We need the port front top float of an underwater vehicle: at least 13 kg of net lift at 300 m.

Datum: the middle of the vehicle, at the inner rail's top; x forward, y to port. The inner rail spans y 200 to 260. The side rail spans y 480 to 540 and stands 60 mm higher. Both take M6 nuts along lines at y = 215 and 525.

The next float's edge runs through (574, 200), (466, 308), (445, 468) and (445, 560); stay about 6 mm off. Inboard of y = 200 a sensor head swings. Keep a space 130 long, 50 deep and 30 high clear for its hanger, above the inner rail at x = 890.

A thruster duct of 109 mm radius leans inboard at x = 455. Its axis passes y = 379 at the datum's height and y = 292 at 150 mm. The duct's slanting rim ends 37 mm up on the inboard side and 131 mm up on the outboard side; its stream runs on along the axis. Outer limits: x 1,020, y 600, height 170. Up to 87 mm high the limit is x = 1,000, where the nose float stands against the frame from y = 184 to 520. Five a year.

The lift calls for nearly all the space. Rigid foam of 250 kg/m³, 150 mm thick, out to x = 1,000 and y = 560, comes to about 21 l after all cuts. It lifts about 21 × 0.75 = 16 kg. At 300 m the water presses on it with 3 MPa, so it must be a closed-cell grade rated for that depth; a weaker one would be crushed and lose its lift.

The thruster takes one corner. Its well has a 125 mm radius, and the inboard wall slopes at 30° along the duct. An upright wall would either stand in the thruster's stream or waste foam below.

A groove 64 mm wide and 60 mm deep lets the block down over the side rail, so that it rests on both rails and can't slide sideways. One M6 screw goes into each rail. The foam under the heads is 20 mm thick at the side rail and 80 mm at the inner one, with 16.5 mm holes for metal sleeves that keep the clamping force off it. The screws' wells open to the sides.

The outer top edges are bevelled 30 × 35 mm, against snags. It is routed on both sides from a glued-up block and painted.

The part in FreeCAD (millimetres):

```python
"""Port float."""

import math
import FreeCAD as App
import Part
from FreeCAD import Vector

BEAM = 60
SLOT_OFF = 15
HALF = BEAM / 2
END_X, SIDE_Y, INNER_Y = 970, 510, 230  # centre lines of the posts, side rails and inner rails
END_FACE = END_X + HALF
UPPER_Z = 900
ROOF = UPPER_Z - HALF
FLOAT_X, FLOAT_Y, FLOAT_T = END_FACE, 560, 150
BEVEL, BEVEL_R, FLOAT_CORNER, EDGE_R = (30, 35), 20, 55, 12
WELL_X, WELL_R, WELL_Y, WELL_OUT, WELL_CORNER, WELL_SLOPE_DEEP = 455, 125, 288, 508, 70, 108
SEAM_X, SEAM_GAP, BAY_X, BAY_Y, SEAM_Y = 448, 6, 600, INNER_Y - HALF, 178
HANGER_NOTCH = (140, 36)
GROOVE = BEAM + 4  # the upper frame lies in the floats' underside
SLEEVE_SHORT = 20
SLEEVE_HOLE = 16.5
SLEEVE_WELL = 32
FRONT_BOLTS = [(905, SIDE_Y + SLOT_OFF, 1), (695, INNER_Y - SLOT_OFF, -1)]
BOLT_FLOOR = UPPER_Z + HALF + SLEEVE_SHORT
CANT = 30
TILT_X = 890


def outline(*points):
    """A face through (x, y) corners; a third number rounds that corner."""
    corners = []
    for i, p in enumerate(points):
        corner = Vector(p[0], p[1], 0)
        if len(p) < 3:
            corners.append((corner,))
            continue
        last, following = points[i - 1], points[(i + 1) % len(points)]
        before = (Vector(last[0], last[1], 0) - corner).normalize()
        after = (Vector(following[0], following[1], 0) - corner).normalize()
        half = before.getAngle(after) / 2
        reach = p[2] / math.tan(half)
        middle = corner + (before + after).normalize() * (p[2] / math.sin(half) - p[2])
        corners.append((corner + before * reach, middle, corner + after * reach))
    edges = []
    for i, corner in enumerate(corners):
        start = corners[i - 1][-1]
        if start.distanceToPoint(corner[0]) > 1e-6:
            edges.append(Part.LineSegment(start, corner[0]).toShape())
        if len(corner) == 3:
            edges.append(Part.Arc(*corner).toShape())
    return Part.Face(Part.Wire(edges))


def block(size, centre=(0, 0, 0), radius=0):
    """A block that stands on centre, with upright corners of that radius."""
    x, y = size[0] / 2, size[1] / 2
    rounding = (radius,) if radius else ()
    face = outline((x, -y, *rounding), (x, y, *rounding), (-x, y, *rounding), (-x, -y, *rounding))
    return face.extrude(Vector(0, 0, size[2])).translated(Vector(*centre))


def float_blank():
    """The front port quarter of the shape that the three top floats share."""
    x, y = FLOAT_X - FLOAT_CORNER, FLOAT_Y - FLOAT_CORNER
    section = Part.Face(Part.makePolygon([
        Vector(x, y, 0),
        Vector(x, y, FLOAT_T),
        Vector(FLOAT_X - BEVEL[0], y, FLOAT_T),
        Vector(FLOAT_X, y, FLOAT_T - BEVEL[1]),
        Vector(FLOAT_X, y, 0),
        Vector(x, y, 0),
    ]))
    corner = section.revolve(Vector(x, y, 0), Vector(0, 0, 1), 90)
    end = section.extrude(Vector(0, -y, 0))
    side = section.rotated(Vector(x, y, 0), Vector(0, 0, 1), 90).extrude(Vector(-x, 0, 0))
    blank = Part.makeBox(x, y, FLOAT_T).multiFuse([corner, end, side]).removeSplitter()
    rims = [e for e in blank.Edges
            if e.BoundBox.ZLength < 0.01 and e.CenterOfMass.z > 1
            and e.CenterOfMass.x > 1 and e.CenterOfMass.y > 1]
    return blank.makeFillet(BEVEL_R, rims)


def well_shift(depth=WELL_SLOPE_DEEP):
    return depth * math.tan(math.radians(CANT))


def well_plan(x):
    inboard = WELL_Y + well_shift() - WELL_R
    return outline((x - WELL_R, inboard, WELL_R), (x + WELL_R, inboard, WELL_R),
                   (x + WELL_R, WELL_OUT, WELL_CORNER), (x - WELL_R, WELL_OUT, WELL_CORNER))


def well_slope(x):
    """Opens a well's inboard wall along the leaning thruster, with a rounded rim."""
    rows = [(WELL_SLOPE_DEEP + 6, -2), (12, -2), (6, -0.5), (2, 3), (-1, 10)]  # depth, and radius beyond the well's
    sections = []
    for depth, more in rows:
        inner, outer = WELL_Y + well_shift(depth), WELL_Y + well_shift(WELL_SLOPE_DEEP + 20)
        r, z = WELL_R + more, FLOAT_T - depth
        a, b = Vector(x + r, inner, z), Vector(x + r, outer, z)
        c, d = Vector(x - r, outer, z), Vector(x - r, inner, z)
        sections.append(Part.Wire([
            Part.LineSegment(a, b).toShape(),
            Part.Arc(b, Vector(x, outer + r, z), c).toShape(),
            Part.LineSegment(c, d).toShape(),
            Part.Arc(d, Vector(x, inner - r, z), a).toShape(),
        ]))
    return Part.makeLoft(sections, True, True)


def float_plan():
    """The port front float seen from above, as a prism. It stands out where the blank's own sides bound it."""
    out = 100
    seam, lean = SEAM_X + SEAM_GAP / 2, SEAM_GAP / math.sqrt(2)
    inside = [(BAY_X - 130 + lean, SEAM_Y + 130), (seam, WELL_OUT - 40), (seam, FLOAT_Y + out)]
    plan = outline((FLOAT_X + out, BAY_Y), (BAY_X + SEAM_Y - BAY_Y + lean, BAY_Y, 30), *inside,
                   (FLOAT_X + out, FLOAT_Y + out))
    up = Vector(0, 0, FLOAT_T + 2)
    prism = plan.extrude(up).cut(well_plan(WELL_X).extrude(up)).removeSplitter()
    corners = []
    for e in prism.Edges:
        c = e.CenterOfMass
        at_seam = abs(c.x - seam) < 0.01 and abs(c.y - WELL_OUT) < 0.01
        at_bay = abs(c.x + c.y - BAY_X - SEAM_Y - lean) < 0.01 and c.y > SEAM_Y + 60
        if e.BoundBox.ZLength > FLOAT_T and (at_seam or at_bay):
            corners.append(e)
    return prism.makeFillet(EDGE_R + 3, corners).translated(Vector(0, 0, -1))


def float_body():
    blank, plan = float_blank(), float_plan()
    body = blank.common(plan).removeSplitter()
    skin, walls = blank.Shells[0], plan.Shells[0]
    edges = []
    for e in body.Edges:
        middle = Part.Vertex(e.valueAt((e.FirstParameter + e.LastParameter) / 2))
        if (e.CenterOfMass.z > 1 and skin.distToShape(middle)[0] < 0.01
                and walls.distToShape(middle)[0] < 0.01):
            edges.append(e)
    return body.makeFillet(EDGE_R, edges)


def rail_groove():
    return block((3 * FLOAT_X, GROOVE, BEAM), (0, SIDE_Y, 0))


def make_port_float():
    floor = BOLT_FLOOR - ROOF
    part = float_body()
    part = part.cut(well_slope(WELL_X))
    part = part.cut(rail_groove())
    part = part.cut(block((HANGER_NOTCH[0], 2 * BEAM, HANGER_NOTCH[1]), (TILT_X, BAY_Y, 0), 12))
    for x, y, opens in FRONT_BOLTS:
        part = part.cut(block((SLEEVE_WELL, 2 * SLEEVE_WELL + 40, FLOAT_T),
                              (x, y + opens * (SLEEVE_WELL / 2 + 20), floor), SLEEVE_WELL / 2 - 0.5))
        part = part.cut(Part.makeCylinder(SLEEVE_HOLE / 2, floor, Vector(x, y, 0)))
    return part.removeSplitter()


result = make_port_float()
Part.show(result)
```
